- Covers the opening for an optional network module in a server's rear wall when no module is fitted.
- Datum: the centre of the opening, on the wall's outer face.
- Opening: 56 x 11 mm.
- Fixing: two M3 tapped collars in the wall, 36 mm to each side of the centre. The screws are 5 long with 5.6 mm heads, and the wall and collar give 2 mm of thread.
- Neighbours: a USB port ends 47 mm to one side; a cut-out for card brackets starts 12 mm above and 41 mm to the other side; the chassis underside is 13 mm below.
- Must block stray air and earth to the zinc-coated wall.
- Removed with a screwdriver if the module is added later.
- Dry indoor air, no load beyond handling.
- 200,000 a year.

A flat plate is enough, so there is nothing to bend. I choose 1 mm galvanised steel from a progressive die: its bare zinc face touches the wall's and earths the plate without a gasket.

The plate is 82 x 15 mm with 2 mm corners. It overlaps the opening by 2 mm above and below. At the ends it runs 13 mm past, to reach the screws and leave 3.3 mm of metal beyond each hole. It stays 6 mm from the USB port and 4.5 mm below the card brackets' cut-out.

The holes are 3.4 mm, which takes up small errors in the collars' spacing. Through a 1 mm plate, the 5 mm screw engages the full 2 mm of thread.

Sure contact is only at the two screws, 72 mm apart. If radio leakage shows here in test, the plate will need a contact point between them.

The part in CadQuery (millimetres):

```python
"""Port blank.

The brief's datum is at (160, 680, 13) here; +y points out of the server and +z up.
"""

import cadquery as cq

T = 1
REAR = 680
SIDES = (-1, 1)
M3_CLEAR = 3.4
LOM = (160, 13)

LOM_SCREWS = [(s * 36, 0) for s in SIDES]

# The XZ workplane faces -y, so the plate grows toward +y with a negative extrusion.
result = (
    cq.Workplane("XZ", origin=(LOM[0], REAR, LOM[1]))
    .rect(82, 15)
    .extrude(-T)
    .edges("|Y")
    .fillet(2)
    .faces("<Y")
    .workplane(origin=(LOM[0], REAR, LOM[1]))
    .pushPoints(LOM_SCREWS)
    .hole(M3_CLEAR)
)
```
